A robot's turning frame needs a hard stop that still lets it pass 180° both ways. The stop hangs in a slot of the frame and swings from one end of it to the other, pushed by a lug on the base.

- Slot: 34.6 mm wide, 63.2 mm long, 68 mm deep, open downward. Heights are from its mouth.
- Pivot: a 12 mm dowel across the slot, 48 mm up and 14 mm from one end, where the stop must rest upright by its own weight.
- Swing: 28.5° to the other end.
- Lug: its top is 69 mm below the mouth. The base's ribs lie 113 mm below.
- Load: 15.3 kN sideways from the lug, at the drive's peak torque. In a crash the stop may bend but must not snap.
- Coolant splashes it.
- Yearly need: 1,200.

The pin has to carry a sideways blow in bending and give way by bending in a crash, so it is a plain bar of tough, unhardened C45, turned, cross drilled and zinc plated.

Its diameter is 34 mm, which fills the slot with 0.6 mm of play. It reaches 100 mm below the mouth, so it overlaps the lug by 31 mm and clears the ribs by 13. With the force in the middle of the overlap, 15.3 kN × 85 mm on a section modulus of 3,859 mm³ gives 337 MPa. Cold-drawn C45 yields at about 400.

The 12.2 mm eye lies where the bending has run out, so it costs no strength. It is drilled 3 mm off the axis, toward the slot's near end: the pin's weight then holds it against that end.

From the eye's middle upward the pin tapers from 34 to 20 mm over 15 mm. A straight top would strike the slot's end before the swing is complete.

The model, in build123d:

```python
"""Stop pin, upright as it hangs. z = 0 is its lower end, 100 mm below the slot's mouth; y points to the slot's near end."""

import math
from typing import NamedTuple
from build123d import *

X, Y, Z = Vector(1, 0, 0), Vector(0, 1, 0), Vector(0, 0, 1)
CUT = Mode.SUBTRACT
PITCH = {3: 0.5, 4: 0.7, 5: 0.8, 6: 1, 8: 1.25, 10: 1.5, 12: 1.75, 16: 2}  # ISO 261, coarse
LEAD = 0.5


class Holes(NamedTuple):
    """Holes from points on a face that looks along out. kind: tap (depth is the thread's), drill, ream, dowel (reamed to the bottom) or blind."""
    points: list
    out: Vector
    d: float
    depth: float
    kind: str = "tap"
    pitch: float = 0
    passage: float = 0  # drilled so deep under a plug's thread


class Turned(NamedTuple):
    """Steps (diameter, z of the step's end) from z = 0, outside and inside. cones: the outer steps that taper from the diameter before."""
    outer: list
    bore: list = []
    cones: tuple = ()


def on(at, out, spin=0):
    """The frame at a point whose z looks along out; its x is the part's x, or y where out is along x."""
    out = Vector(out).normalized()
    across = X if abs(out.X) < 1e-6 else Y if abs(out.X) > 1 - 1e-6 else Z.cross(out) if abs(out.Z) < 1e-6 else Y
    return Plane(origin=at, x_dir=across, z_dir=out).location * Rot(0, 0, spin)


def shifted(corners, inset):
    """The corners of an outline that lies further in by inset."""
    way = math.copysign(1, sum(a[0] * b[1] - b[0] * a[1] for a, b in zip(corners, [*corners[1:], corners[0]])))
    out = []
    for before, here, after in zip([corners[-1], *corners], corners, [*corners[1:], corners[0]]):
        p = Vector(*here[:2])
        u, v = (p - Vector(*before[:2])).normalized(), (Vector(*after[:2]) - p).normalized()
        p += Z.cross(u + v) * (way * inset / (1 + u.dot(v)))
        r = here[2] if len(here) > 2 else 0
        out.append((p.X, p.Y, r and max(r - inset * math.copysign(1, way * u.cross(v).Z), 1)))
    return out


PIN_D = 34
PIN_LENGTH = 100
PIN_PIVOT = Vector(0, 3, 48)
PIVOT_DOWEL = (12, 100)
STOP_PIN = Turned([(PIN_D, PIN_LENGTH + PIN_PIVOT.Z), (20, PIN_LENGTH + PIN_PIVOT.Z + 15)], cones=(1,))  # it bears the drive's peak torque, and bends in a crash
PIN_EYE = Holes([PIN_PIVOT + Vector(PIN_D / 2, 0, PIN_LENGTH)], X, PIVOT_DOWEL[0] + 0.2, PIN_D + 1, "drill")


def arcs(corners):
    """Start, middle and end of the round at each corner; a round that would not fit between its neighbours is made smaller."""
    out = []
    for before, here, after in zip([corners[-1], *corners], corners, [*corners[1:], corners[0]]):
        p = Vector(*here[:2])
        u, v = Vector(*before[:2]) - p, Vector(*after[:2]) - p
        half = math.radians(u.get_angle(v)) / 2
        share = [0.48 if len(q) > 2 and q[2] else 0.9 for q in (before, after)]
        reach = min((here[2] if len(here) > 2 else 0) / math.tan(half), share[0] * u.length, share[1] * v.length)
        u, v = u.normalized(), v.normalized()
        out.append((p + u * reach, p + (u + v).normalized() * (reach * math.tan(half) * (1 / math.sin(half) - 1)), p + v * reach) if reach > 1e-4 else (p, p, p))
    return out


def outline(corners, place=Location(), z=0, inset=0):
    """A face within corners (x, y, radius), at height z of a frame."""
    rounds, edges = arcs(shifted(corners, inset) if inset else corners), []
    for (a, middle, b), after in zip(rounds, [*rounds[1:], rounds[0]]):
        edges += [Edge.make_three_point_arc(a, middle, b)] if (a - b).length else []
        edges.append(Edge.make_line(b, after[0]))
    return Face(Wire(edges)).moved(place * Pos(0, 0, z))


def spun(profile, place=Location(), mode=Mode.ADD):
    """Revolves a profile (r, z, radius) about a frame's z."""
    revolve(outline(profile, place * Rot(90, 0, 0)), Axis(place.position, Plane(place).z_dir), mode=mode)


def stepped(steps, inside=False, start=0, cones=()):
    """The line (r, z) of a turned face, with a lead-in at each edge that stands out."""
    line, way = [], -1 if inside else 1
    for k, (d, end) in enumerate(steps):
        begin = steps[k - 1][1] if k else start
        for z, ahead, other in ((begin, 1, k - 1), (end, -1, k + 1))[k in cones :]:
            drop = 0 if k < other in cones else way * (d - steps[other][0]) / 2 if 0 <= other < len(steps) else d
            lead = min(drop if drop < LEAD + 0.15 else LEAD, (end - begin) / 3)
            line += [(d / 2 - way * lead, z), (d / 2, z + ahead * lead)][::ahead] if lead > 0.1 else [(d / 2, z)]
    return [p for p, q in zip(line, [*line[1:], None]) if q is None or math.dist(p, q) > 1e-6]


def turn(piece):
    inner = stepped(piece.bore, True)[::-1] if piece.bore else [(0, piece.outer[-1][1]), (0, 0)]
    spun([*stepped(piece.outer, cones=piece.cones), *inner])


def tap_drill(holes):
    """Diameter and depth of the drilled hole under a thread."""
    pitch = holes.pitch or PITCH[holes.d]
    return round(holes.d - pitch + 0.01, 1) if holes.d <= 12 else holes.d - pitch, max(holes.depth + 2 * pitch, holes.passage)


def ream_drill(d):
    return round(d, 1) - (0.2 if d < 13 else 0.5)


def drill(*patterns):
    for holes in patterns:
        r, line = holes.d / 2, [(holes.d / 2, -holes.depth)]
        if holes.kind in ("tap", "ream"):
            d, depth = tap_drill(holes) if holes.kind == "tap" else (ream_drill(holes.d), holes.depth + 1)
            r, line = d / 2, [*line, (d / 2, -holes.depth), (d / 2, -depth)]
        face = outline([(0, 1.5), (holes.d / 2, 1.5), *line, (0, line[-1][1] - r * math.tan(math.radians(31)))], Rot(90, 0, 0))
        tool = Solid.revolve(face, 360, Axis.Z)
        add([tool.moved(on(p, holes.out)) for p in holes.points], mode=CUT)


with BuildPart() as pin:
    turn(STOP_PIN)
    drill(PIN_EYE)

result = pin.part
```
